- Job: passes one 24 V circuit, up to 0.2 A, between two stacked lamp boards that are parted and rejoined by hand.
- Datum: y = 0 at the boards' common face, y positive away from it; z = 0 at the joint's shoulder.
- Upper board: 1.6 thick, lower edge at z = 18.6; two plated slots, 0.8 wide and 1.4 high, centred at z = 20.15 and 24.15.
- Lower board: top edge at z = 10.6, gold pad below it.
- Between them: a deck at z = 10.9 to 12.9 with a 2.5 wide slot. A guard post stands from y = 1.6 outward.
- Motion: drops in clear of the pad, then sweeps onto it in a 30° turn.
- Contact force at least 0.5 N; the joint allows 1.2 mm of deflection.
- Needed: 900,000 a year.

At 900,000 a year this is a progressive-die part, in phosphor bronze strip 0.3 mm thick, gold-plated for a lasting low-force contact.

The shank is 1.6 mm wide, and its nose touches the pad at z = 7.2, 13.2 mm below the lower tail. With 1.2 mm of deflection, the force is 3 × 110,000 × 0.0036 × 1.2 / 13.2³ = 0.6 N. Bending stress where the shank meets the foot is about 300 MPa, which hard strip stands.

The program draws the spring free, with the nose bent 1.2 mm further in than it sits on the pad, to about y = -1.2 from the boards' face. Made to its seated shape it would press with almost no force and miss the 0.5 N.

A knee steps the strip 0.8 mm outward below the upper board. It then slopes back and, once deflected, passes the lower board's top edge with 0.3 mm to spare, so only the nose touches.

Two tails, one above the other, aim the spring for soldering and take its moment. The lower one is cut out of the 2.2 mm wide foot, so it needs no extra strip. Inside bend radii are 0.6 mm, twice the thickness. The tip narrows to 0.6 mm and turns outward to find its slot.

The part in CadQuery (millimetres):

```python
"""Contact spring in its free shape, before the pad deflects it. Here y = 0 is the middle of the boards, 0.8 mm behind the face that the brief measures from; z is as in the brief."""

from math import pi
import cadquery as cq

STRIP_T, STRIP_W, BEND_R, BEND_K = 0.3, 1.6, 0.6, 0.43
FOOT_W, FOOT_Z, FOOT_TOP = 2.2, 19.0, 23.4
TAIL_Z, TAIL_L, TAIL_W = (20.4, 24.4), 2.4, 0.7  # two tails in line aim the spring and take its moment; the lower is cut from the foot
RELIEF, LANCE_Z = 0.25, TAIL_Z[0] - BEND_R - STRIP_T / 2 - 0.15
LANCE_L = TAIL_Z[0] - LANCE_Z + TAIL_L - 2 * BEND_R - STRIP_T + pi / 2 * (BEND_R + BEND_K * STRIP_T)  # the lower tail, in the flat
ROOT_Z, KNEE_Z, NOSE_Z, TIP_Z = 16.8, 15.2, 7.2, 5.9
KNEE_RISE, TIP_RISE = 0.8, 0.7
POINT_L, POINT_W = 1.0, 0.6  # the tapered ends that lead springs and posts into their slots
PRELOAD = 1.2  # how much further the nose is bent than it sits on its pad
BOARD_T = 1.6
BOARD_Z = 18.6
FACE_Y = BOARD_T / 2


def contact_path():
    """Corners (y, z) of the middle of the contact strip, from the upper tail to the tip, free of the pad below."""
    y = FACE_Y + STRIP_T / 2
    return [(y - TAIL_L, TAIL_Z[1]), (y, TAIL_Z[1]), (y, ROOT_Z), (y + KNEE_RISE, KNEE_Z), (y - 0.06 - PRELOAD, NOSE_Z), (y + TIP_RISE - PRELOAD, TIP_Z)]


def strip(corners, width):
    """A bent strip along corners (y, z)."""
    points = [cq.Vector(y, z, 0) for y, z in corners]
    runs = [(b - a).normalized() for a, b in zip(points, points[1:])]
    normals = [cq.Vector(-d.y, d.x, 0) for d in runs]
    left, right, bends = [], [], []
    for p, a, b in zip(points, normals[:1] + normals, normals + normals[-1:]):
        mitre = (a + b) * (STRIP_T / 2 / (1 + a.dot(b)))
        left.append((p + mitre).toTuple()[:2])
        right.append((p - mitre).toTuple()[:2])
        # the inside of each bend has the radius BEND_R
        inner, outer = (left[-1], right[-1]) if a.cross(b).z > 0 else (right[-1], left[-1])
        bends += [(inner, BEND_R), (outer, BEND_R + STRIP_T)]

    bent = cq.Workplane("YZ").polyline(left + right[::-1]).close().extrude(width / 2, both=True)
    for (y, z), radius in bends[2:-2]:
        bent = bent.edges("|X").edges(cq.selectors.NearestToPointSelector((0, y, z))).fillet(radius)
    return bent


def make_contact():
    y = FACE_Y + STRIP_T / 2
    edge = [(POINT_W / 2, TIP_Z - 0.1), (STRIP_W / 2, TIP_Z + 0.9 * POINT_L), (STRIP_W / 2, BOARD_Z), (FOOT_W / 2, FOOT_Z),
            (FOOT_W / 2, FOOT_TOP), (TAIL_W / 2, FOOT_TOP), (TAIL_W / 2, TAIL_Z[1] + 1)]
    outline = (
        cq.Workplane("XZ")
        .polyline(edge + [(-x, z) for x, z in edge[::-1]])
        .close()
        .extrude(TAIL_L, both=True)
    )
    window = (
        cq.Workplane("XY")
        .box(TAIL_W + 2 * RELIEF, 1, LANCE_L + RELIEF, centered=(True, True, False))
        .translate((0, y, LANCE_Z))
    )
    lower_tail = strip([(y, FOOT_Z), (y, TAIL_Z[0]), (y - TAIL_L, TAIL_Z[0])], TAIL_W)
    return strip(contact_path(), FOOT_W).intersect(outline).cut(window).union(lower_tail)


result = make_contact()
```
